On the front wall of a shop robot's mast, 1.47 m up, sits a range sensor that needs a hood. The sensor's body is 44 wide, 20 high and 34 deep, flat against the 3 mm plastic wall. From its underside a round nose, 32 mm across and centred 17 mm off the wall, looks out and down. Measured from the sensor's centre, the wall is flat for 98 mm toward the aisle, then rounds away at R50; toward the shelf it is flat for 40 mm. A camera window starts 18 mm above the centre. The hood goes on after the sensor, can be reached from inside the mast, and gets knocked by hands and cleaning cloths. We make 150 a year.

One hood per robot is 150 a year, too few to pay for a mould, so it is a job for printing. Sintered nylon takes knocks and paint well.

The shell is 125 long, 32 high and 38 deep, with 2.5 mm walls that lean in 3°. Inside, that leaves 1.5 mm over the sensor's face. Its top edge is 16 mm above the sensor's centre, 2 mm below the camera window; standing 38 mm out, it will still cut the camera's steepest downward view.

The nose comes out through a 33 mm notch in the underside. The notch is open toward the wall, so the hood passes over the fitted sensor.

Two bosses, 35.5 and 76 mm from the sensor on the aisle side, take thread-forming screws from inside the mast, so none shows. The mast wall's designer is asked for 3.4 mm screw holes at the same two distances. The far end stops 98 mm from the sensor, where the flat does. A 146 mm hood would reach about 20 mm past it, and cleaning cloths would catch in a gap of up to 4.4 mm under its tip.

CAD program (build123d, mm):

```python
"""Mast pod, drawn about its own middle: the wall is z = 0, y is up, and the sensor's centre lies at x = 35.5, toward the shelf."""

import math
from build123d import *

POD_DEPTH, POD_WALL, POD_R, POD_DRAFT = 38, 2.5, 7, 3
MAST_POD = (125, 32, 35.5)  # length, height, and the sensor's place along it; the aisle end stops where the wall's flat does
POD_BOSS_IN = 22  # from the pod's ends
TOF_SIZE = (44, 20, 34)
TOF_NOSE = (32, 26)
UP, DOWN = (Align.CENTER, Align.CENTER, Align.MIN), (Align.CENTER, Align.CENTER, Align.MAX)


def pod_bosses(pod):
    length, _, sensor = pod
    return [(-length / 2 + POD_BOSS_IN, 0), (length / 2 - POD_BOSS_IN if sensor < length / 4 else 0, 0)]


def drill(d, depth, places, seat=Location()):
    """Holes down from the seat's plane."""
    with Locations(seat), Locations(*places):
        Cylinder(d / 2, depth, align=DOWN, mode=Mode.SUBTRACT)


def block(x, y, z, mode=Mode.ADD):
    """A box between two values on each axis."""
    with Locations(tuple(sum(span) / 2 for span in (x, y, z))):
        Box(*(abs(b - a) for a, b in (x, y, z)), mode=mode)


def rod(d, low, high, places=((0, 0),), mode=Mode.ADD):
    with Locations(*[(x, y, low) for x, y in places]):
        Cylinder(d / 2, high - low, align=UP, mode=mode)


def outline(corners):
    """A face in XY from corners (x, y) or (x, y, radius)."""
    face = Face(Wire.make_polygon([c[:2] for c in corners]))
    for c in (c for c in corners if len(c) > 2):
        face = face.fillet_2d(c[2], [min(face.vertices(), key=lambda v: math.dist((v.X, v.Y), c[:2]))])
    return face


def rounded(width, length, r, x=0, y=0):
    return outline([(x + i * width / 2, y + j * length / 2, r) for i, j in ((-1, -1), (1, -1), (1, 1), (-1, 1))])


FRONT = Location(Plane.XZ)
CUT = Mode.SUBTRACT


def pod_fittings(size):
    """Two bosses, and the notch through which the sensor's nose stands out below."""
    _, height, sensor = size
    lens = TOF_NOSE[0] + 1
    rod(7, 0, POD_DEPTH - POD_WALL, pod_bosses(size))
    rod(2.3, 0, 12, pod_bosses(size), CUT)
    drill(lens, height, [(sensor, TOF_SIZE[2] / 2)], FRONT * Pos(0, 0, height))
    block((sensor - lens / 2, sensor + lens / 2), (-height, 0), (0, TOF_SIZE[2] / 2), CUT)


size = MAST_POD

length, height, _ = size
with BuildPart() as hood:
    extrude(rounded(length, height, POD_R + 2), amount=POD_DEPTH, dir=(0, 0, 1), taper=POD_DRAFT)
    fillet(hood.edges().group_by(Axis.Z)[-1], POD_R - 2)
    extrude(rounded(length - 2 * POD_WALL, height - 2 * POD_WALL, POD_R + 2 - POD_WALL), amount=POD_DEPTH - POD_WALL, dir=(0, 0, 1), taper=POD_DRAFT, mode=CUT)
    pod_fittings(size)

result = hood.part
```
